Each of two push buttons on a kitchen appliance is to be surrounded by an even ring of light, which also guides the button; 120,000 rings a year. On the button's axis, with z outward from the panel's face, the panel is 0.6 mm sheet with a 13.7 mm hole. A frame, 2 mm thick with its face at z −4.1, has a 15.72 mm hole. A circuit board lies at z −13, with three lamps on a 7.2 mm radius and a 6 × 6 mm switch in the middle. The button is 10.5 mm across, with a 12.4 mm flange whose front rests at z −2.1. The two axes are 18.4 mm apart. The panel is fitted last.

One turned shape can be light guide, bearing and retainer at once. Diffusing polycarbonate spreads three points of light into a ring, and the part is moulded.

Its skirt runs back to 1.5 mm above the board. There the wall lies between radii of 6.65 and 7.8 mm, right over the lamps at 7.2 mm. At the frame the skirt is 15.8 mm across, so it presses into the 15.72 mm hole.

A 16.8 mm flange fills the 3.5 mm between frame and panel, so the fitted panel keeps the ring in for good. Neighbouring flanges still clear each other by 1.6 mm. The front, 13.4 mm across, passes through the panel and stands 0.4 mm proud.

Inside, a 10.9 mm bore guides the button. The step behind it, at z −1.6, holds back the button's flange and leaves it 0.5 mm of play.

CAD program (CadQuery, mm):

```python
"""Light ring. Its skirt passes through the holder and takes the light from three lamps on the board."""

import cadquery as cq

SKIN = 0.6
BUTTON_D = 10.5
RING_D = 13.4
HOLDER_Z = -4.1
BOARD_Z = -13
RING_FLANGE = 8.4
RING_SEAT = -1.6
RING_SKIRT = 7.9

inner, outer, foot = BUTTON_D / 2 + 0.2, RING_D / 2, BOARD_Z + 1.5

result = (
    cq.Workplane("XZ")
    .polyline([
        (inner, 0.4),
        (outer - 0.25, 0.4),
        (outer, -SKIN),
        (RING_FLANGE - 0.1, -SKIN),
        (RING_FLANGE, HOLDER_Z),
        (RING_SKIRT, HOLDER_Z),
        (RING_SKIRT, HOLDER_Z - 2),
        (RING_SKIRT - 0.1, foot),
        (6.65, foot),
        (6.5, RING_SEAT),
        (inner, RING_SEAT),
    ])
    .close()
    .revolve(360, (0, 0, 0), (0, 1, 0))
)
```
